People lean on the plastic fenders of a goods carrier. A support inside the fender has to carry that weight back to the steel hull.

Datum: the corner where the hull wall's outer face meets the underside of its top flange; mm outward and up or down.

- The flange reaches 38 outward.
- A beam of the deck's frame runs along the hull above the support, 76 to 102 out, with its underside 2.3 up.
- The fender's sloping shoulder has its inner surface 37.5 up at 141 out, and 28.7 up at 156 out. It must not rest on the support until someone leans on it.
- The fender's floor is 66 down at the wall and rises to 44 down at its outer edge; its side is 162 out, but 159 at the front pair of supports, where a panel is sunk into it from 29 down to 8 up.
- Load: 500 N downward on the shoulder, without lasting bend.
- Wet, muddy air; the hull is painted as a whole.
- 1,200 a year.

This is a small cantilever that joins a steel wall, so I cut it from 2.28 mm S235 and bend one foot, 18 wide and 51 high, to lie on the wall for welding. The web's top edge must be welded too, along the 24 where it touches the flange. With the foot alone, the load would pull at the foot's top with 6 x 500 x 156 / 51² = 180 N per mm, about 4 beside the nearest weld. That is 720 N mm per mm, where the sheet yields right through at 305, and the bend would open.

The web stands on edge, where sheet is stiff. It is about 54 deep near the wall, 25 deep at a knee 113 out, and then rises to a tip cut parallel to the shoulder, 2 below it. Half a millimetre would be too little for the fender to hang free until it is pressed: measured upright that gap is 0.6, but the skin can sit 0.5 low on its screws, and 40 K of cold lowers its shoulder by up to another 1.0: 0.7 as it shrinks down toward the screws, and 0.3 as the slope is drawn inward. The gap of 2 is 2.3 upright, which leaves 0.8 beyond those 1.5.

With 500 N at the outer end of the tip, the knee is the weakest section. Its shortest cut slants from the corner in the upper edge to the lower edge and is 21.6 deep: 500 x 38 / (2.28 x 21.6² / 6) = 107 MPa, against 235. Near the wall, where the left-out corner leaves a depth of 51, it is about 74 MPa. The lower edge climbs with the fender's floor and stays clear of it. A small corner is left out where web, foot and flange meet, to free the bend.

The model, in build123d:

```python
"""Fender stay, with a foot that lies on the wall. X runs outward from the carrier's middle and Y up from the ground, so the brief's datum is at (287, 570.1). The fender's shoulder comes down on its tip when someone leans on it."""

from build123d import *

THIN = 1.52
SHEET = 2.28
BEND_R = 3.2
SKIN = 3
STAY_GAP = 2  # square to the shoulder; the fender hangs free of the tip, even low on its screws and in the cold
WALL_X, FLANK_X, DECK_X = 290, 452, 429
SHOULDER_Z = 597
DECK_Z = 612
HULL_X = WALL_X - SKIN
STAY_FOOT_Z, STAY_FOOT_W, STAY_KNEE, STAY_TIP_X = 515, 18, (400, 25), (428, 443)  # under the fender's shoulder; x and depth of its knee
DECK_UNDER = DECK_Z - THIN
BEAM_H = 38.1
TUB_TOP = DECK_UNDER - BEAM_H


def outline(points):
    """A face through the corners, facing +Z whichever way they run."""
    turn = sum(a[0] * b[1] - a[1] * b[0] for a, b in zip(points, [*points[1:], points[0]]))
    return Face(Wire.make_polygon([(p[0], p[1], 0) for p in (points if turn > 0 else points[::-1])]))


def beside(points, distance, closed=False):
    """The corners of the line that runs so far to the left of the given one."""
    corners = [Vector(*p) for p in points]
    ends = list(zip(corners, corners[1:] + corners[:1]))[: None if closed else -1]
    normals = [(b - a).normalized().rotate(Axis.Z, 90) for a, b in ends]
    pairs = zip(normals[-1:] + normals, normals) if closed else zip(normals[:1] + normals, normals + normals[-1:])
    return [tuple(p + (m + n) * (distance / (1 + m.dot(n))))[:2] for p, (m, n) in zip(corners, pairs)]


def bent(points, thickness, radius=BEND_R):
    """Section of a bent sheet whose metal lies to the left of the points."""
    back = beside(points, thickness)
    with BuildSketch() as section:
        add(outline([*points, *back[::-1]]))
        for a, b, c, behind in zip(points, points[1:], points[2:], back[1:]):
            turns_left = (b[0] - a[0]) * (c[1] - b[1]) > (b[1] - a[1]) * (c[0] - b[0])
            for corner, outside in ((b, turns_left), (behind, not turns_left)):
                fillet(section.vertices().sort_by_distance((*corner, 0))[0], radius + thickness * outside)
    return section.sketch


def facet(a, b, c, inside=(0, 0, 400)):
    """The plane through three corners, facing out."""
    a, b, c = Vector(a), Vector(b), Vector(c)
    normal = (b - a).cross(c - a)
    return Plane(a, z_dir=normal if normal.dot(a - Vector(inside)) > 0 else -normal)


def meeting(*planes):
    """The point that three planes share."""
    a, b, c = (p.z_dir for p in planes)
    da, db, dc = (p.z_dir.dot(p.origin) for p in planes)
    return (b.cross(c) * da + c.cross(a) * db + a.cross(b) * dc) / a.dot(b.cross(c))


SHOULDER = facet((FLANK_X, 0, SHOULDER_Z), (FLANK_X, 1, SHOULDER_Z), (DECK_X, 0, DECK_UNDER))

shoulder = SHOULDER.offset(-SKIN - STAY_GAP)
tip = [(x, meeting(shoulder, Plane.XZ, Plane.YZ.offset(x)).Z) for x in STAY_TIP_X]
top, (knee_x, knee_depth), heel, relief = TUB_TOP - SHEET, STAY_KNEE, HULL_X + 10, BEND_R + 1
root = [(heel, STAY_FOOT_Z), (heel, top - relief), (heel + relief, top), (knee_x, top)]
with BuildPart() as stay:
    with BuildSketch():
        add(outline([*root, *tip, (STAY_TIP_X[1], top), (knee_x, top - knee_depth)]))
    extrude(amount=SHEET)
    extrude(Plane.XZ.offset(relief - top) * bent([(HULL_X, STAY_FOOT_W), (HULL_X, 0), (heel, 0)], SHEET), top - relief - STAY_FOOT_Z)

result = stay.part
```
